Design the seat for the wire feeder on top of the robot's elbow, one per robot, 500 a year.

The origin is on the elbow axis, y back and z up. The feeder weighs up to 10 kg and must tilt 22°, high at the front, so that its torch cable leaves upward. It stands on an insulating plate, 104 x 190 mm, whose underside is centred at y = 111, z = 300. Four M6 screws, 70 mm apart across and 110 along, come up from below, each in an insulating bush 9 mm in diameter with a 20 mm flange underneath.

What you can fix to: at the front, two upright leaves with their front face at y = 14.5 and M8 holes at x ±26, z = 276; at the rear, a tray floor at z = 201 with M6 holes at x ±30, y = 187. Reckon with 2 g.

One strip of 3 mm DC01, bent three times, makes front leaf, sloping seat, rear leg and foot. It is laser-cut with all its holes, folded and painted, and nothing is welded.

The strip is 104 mm wide, the same as the insulating plate. The seat falls at 22° over 208 mm, so the 190 mm plate fits between the bends. The front leaf drops 76 mm and takes two M8. The foot turns forward under the seat and takes two M6 on the tray, so nothing sticks out behind.

If the whole 196 N acted in the middle of the span, bending would be 196 x 0.208 / 4 = 10 N m. On 104 x 3 mm that is about 65 MPa, without counting the plate's help.

The feeder's four holes are 9 mm, sized for the insulating bushes, so the screws never touch the steel.

The model, in CadQuery:

```python
"""Feeder bridge."""

import math
import cadquery as cq

CLEAR = {3: 3.4, 4: 4.5, 5: 5.5, 6: 6.6, 8: 9, 10: 11}
FEEDER_PAD_Z = 197
BRACKET_T = 3
TRAY_T = 4
WEDGE_Y = 13
BRIDGE_W, BRIDGE_TOP, BRIDGE_SLOPE, BRIDGE_END, BRIDGE_BOLTS = 104, 338, 22, 206, (26, 276)
INSULATOR_Y = 105
FEEDER_SCREWS = (70, 110)
FEEDER_HOLE = 9

SLOPE_ANGLE = math.radians(BRIDGE_SLOPE)
SLOPE = cq.Plane((0, WEDGE_Y, BRIDGE_TOP), (1, 0, 0), (0, math.sin(SLOPE_ANGLE), math.cos(SLOPE_ANGLE)))
HALF_T = BRACKET_T / 2
TRAY_FLOOR = FEEDER_PAD_Z + TRAY_T


def roof(y, side):
    """Corner (y, z) on the upper (1) or lower (-1) face of the sloping sheet."""
    middle = BRIDGE_TOP - (y - WEDGE_Y) * math.tan(SLOPE_ANGLE)
    return (y, middle + side * HALF_T / math.cos(SLOPE_ANGLE))


OUTER_BENDS = [
    roof(WEDGE_Y - HALF_T, 1),
    roof(BRIDGE_END + HALF_T, 1),
    (BRIDGE_END + HALF_T, TRAY_FLOOR),
]
INNER_BENDS = [
    (BRIDGE_END - HALF_T, TRAY_FLOOR + BRACKET_T),
    roof(BRIDGE_END - HALF_T, -1),
    roof(WEDGE_Y + HALF_T, -1),
]
OUTLINE = [
    (WEDGE_Y - HALF_T, 262),
    *OUTER_BENDS,
    (BRIDGE_END - 30, TRAY_FLOOR),
    (BRIDGE_END - 30, TRAY_FLOOR + BRACKET_T),
    *INNER_BENDS,
    (WEDGE_Y + HALF_T, 262),
]

# Bent sheet, with an inside radius of one thickness
bridge = cq.Workplane("YZ").polyline(OUTLINE).close().extrude(BRIDGE_W / 2, both=True)
for bends, radius in ((OUTER_BENDS, 2 * BRACKET_T), (INNER_BENDS, BRACKET_T)):
    for y, z in bends:
        bridge = bridge.edges(cq.selectors.NearestToPointSelector((0, y, z))).fillet(radius)

front_bolts = (
    cq.Workplane("XZ", origin=(0, WEDGE_Y - HALF_T, BRIDGE_BOLTS[1]))
    .pushPoints([(BRIDGE_BOLTS[0], 0), (-BRIDGE_BOLTS[0], 0)])
    .circle(CLEAR[8] / 2)
    .extrude(-BRACKET_T)
)
foot_bolts = (
    cq.Workplane("XY", origin=(0, BRIDGE_END - 19, TRAY_FLOOR))
    .pushPoints([(30, 0), (-30, 0)])
    .circle(CLEAR[6] / 2)
    .extrude(BRACKET_T)
)
feeder_bolts = (
    cq.Workplane(SLOPE)
    .workplane(offset=-HALF_T)
    .center(0, INSULATOR_Y)
    .rarray(*FEEDER_SCREWS, 2, 2)
    .circle(FEEDER_HOLE / 2)
    .extrude(BRACKET_T)
)

result = bridge.cut(front_bolts).cut(foot_bolts).cut(feeder_bolts)
```
